A beam that carries both driven wheels of a vehicle rocks 1° each way about this pin. Please design it so that it can be drawn out forwards for repair.

Along the axis, from the front: a boss 6 mm thick, a 2 mm wall, a 160 mm bay, a 2 mm wall, another 6 mm boss. Both bosses are reamed to 12 mm. The beam sits in the bay on two plastic bushes of 12 mm bore and 12 mm length, each starting 0.5 mm from its wall, and must keep that end play. Each bush loads the pin with up to 700 N.

The pin must not turn in the bosses. On the front boss, an M5 screw with an 8.5 mm head, 5 high, sits 13 mm from the pin's axis. At the rear there is room for an M8 lock nut and a 16 mm washer. The area gets damp. 100 a year.

Each bush's middle lies 11.5 mm from the middle of its boss, so the pin bends by 700 x 11.5 = 8 N m. On a 12 mm shank that is 48 MPa, easy for C45. It is turned from bar and zinc plated.

The shank measures 11.96 mm, to slide through reamed bosses and bushes. Over both bosses the stack is 176 mm, and I put the shoulder at 176.5. The nut then tightens its washer against the shoulder and not against the boss, so it can't pull the walls together and take the beam's end play. The M8 thread ends at 190 mm, past the nut.

The head is 30 mm in diameter and 6 high, for which the 38 mm boss has room. It has one slot for the screw's head, 8.6 mm wide and open at the rim, through the full 6 mm and inward to 8.5 mm from the axis; the screw's head begins at 8.75. A plain flat at 8.5 mm would miss the brief: it meets the round screw head only after 11° (cos 11° = 12.75 / 13), and the beam rocks just 1°, so the pin could rock in the bosses along with it. The slot's play of 0.05 mm on each side, 13 mm out, leaves the pin only 0.2° each way. Its sides reach 14.4 mm out, well past the 13 mm where they meet the screw's head; in a 28 mm head they would end at 13.3. I ask for a screw with a smooth head, since a knurled one may measure 8.72 mm and not enter the slot.

The model, in CadQuery:

```python
"""Pivot pin."""

import cadquery as cq

END = 271.5  # outer faces of the end bulkheads
WALL = 2
PLATE = 6
BEAM_X = -220
BEAM_BAY = 99
DRIVE_WALL_X = 107.5
BULKHEAD_X = {"front": END - WALL, "drive": DRIVE_WALL_X, "beam": BEAM_X + BEAM_BAY / 2, "rear": -END}
DRIVE_BAY = BULKHEAD_X["front"] - DRIVE_WALL_X - WALL
PIN_D = 12
PIN_PLAY = 0.04
PIN_HEAD = 30
PIN_HEAD_H = 6
PIN_SLOT_W = 8.6  # the keeper screw's head is 8.5
PIN_SLOT_AT = 8.5  # from the pin's axis to the slot's floor
PIN_GRIP = DRIVE_BAY + 2 * (WALL + PLATE)
PIN_THREAD = 8
PIN_SHOULDER, PIN_L = PIN_GRIP + 0.5, PIN_GRIP + 14  # the nut is tightened on the shoulder, and leaves the beam its end play


def turned(profile):
    """A round piece about the z axis, from the (diameter, z) corners of its half section."""
    return cq.Workplane("XZ").polyline([(d / 2, z) for d, z in profile]).close().revolve(360, (0, 0), (0, 1))


PIN_PROFILE = [(PIN_HEAD, -PIN_HEAD_H), (PIN_HEAD, 0), (PIN_D - PIN_PLAY, 0), (PIN_D - PIN_PLAY, PIN_SHOULDER - 0.3), (PIN_D - PIN_PLAY - 0.6, PIN_SHOULDER),
               (PIN_THREAD, PIN_SHOULDER), (PIN_THREAD, PIN_L - 1), (PIN_THREAD - 2, PIN_L)]

pin = turned([(0, -PIN_HEAD_H), *PIN_PROFILE, (0, PIN_L)])

# slot for the keeper, open at the rim
slot = (
    cq.Workplane("XY", origin=(0, -PIN_HEAD / 2, -PIN_HEAD_H))
    .box(PIN_SLOT_W, PIN_HEAD - 2 * PIN_SLOT_AT, PIN_HEAD_H, centered=(True, True, False))
)

result = pin.cut(slot)
```
